Inside the neck of our figure, something has to carry the head. Datum is the neck's turning axis at the top of its foot, a level steel plate 80 mm square. The head nods about a cross axis 95 mm forward and 359 mm up. Round that axis lies a steel hub, 41 mm in diameter and 58 long, held by two flat 3 mm lugs that come down along the sides of your part. The nod motor's plate also sits flat on one side.

The head weighs 7 kg. A child may hang on the neck with 600 N at the nod axis, straight down. The skin is closed but damp, and the frame is painted after assembly. We need 60 a year.

The lugs and motor plate want flat, parallel sides, so I choose square tube over round: 31.75 mm with a 2 mm wall, in S235. It runs straight from the foot's centre toward the nod axis, leaning 14.8 degrees.

A hanging child gives 600 N x 95 mm = 57 N m at the foot, only 27 MPa on about 2120 mm³, so strength doesn't decide the size. The 2 mm wall leaves enough metal to weld lugs and foot to.

The lower end is sawn at the angle of lean, so it stands flat on the foot for a weld all round. The upper end is cut square, 26 mm short of the nod axis. That leaves 5.5 mm to the hub, and the lugs bridge it. The length is 345.5 mm.

CAD program (OpenSCAD, mm):

```openscad
// Neck spine, drawn lying along x. Its origin is the brief's datum, the middle of the slanted lower end; +z is the side that faces forward in the neck.

$fn = 96;

NECK_X = -780;
NOD = [-875, 1680];
T8 = 7.94;
T10 = 9.53;
T13 = 12.7;
NECK_TUBE = [31.75, 31.75, 2];

NECK_Z = 1160;
PIVOT_SPAN = 74;
UPPER_W = T10 + PIVOT_SPAN + T13;  // the neck's two bearing plates, below the foot, and the room between them
FLANGE_H = 35.7;
PIVOT_COLLAR = [34, 13];
FLANGE_W = UPPER_W + FLANGE_H + PIVOT_COLLAR[1];
NECK_FOOT_Z = NECK_Z + FLANGE_W + 2 * T8;
NECK_LEAN = atan2(NOD[1] - NECK_FOOT_Z, NOD[0] - NECK_X);

run_length = norm(NOD - [NECK_X, NECK_FOOT_Z]) - 26;
run_start = NECK_LEAN - 90;  // the lower cut's slant; the upper end is square

wide = NECK_TUBE[0];
high = NECK_TUBE[1];
wall = NECK_TUBE[2];

module rectangle_rounded(w, h, r) {
    offset(r = r) square([w - 2 * r, h - 2 * r], center = true);
}

module tube(length) {
    rotate([90, 0, 90])
        linear_extrude(length)
            difference() {
                rectangle_rounded(wide, high, 1.5 * wall);
                rectangle_rounded(wide - 2 * wall, high - 2 * wall, 0.5 * wall);
            }
}

// side view between the end cuts
module between_cuts() {
    slope = high * tan(run_start);
    rotate([90, 0, 0])
        linear_extrude(2 * wide, center = true)
            polygon([
                [-slope, -high],
                [run_length, -high],
                [run_length, high],
                [slope, high]
            ]);
}

intersection() {
    translate([-high, 0, 0]) tube(run_length + 2 * high);
    between_cuts();
}
```
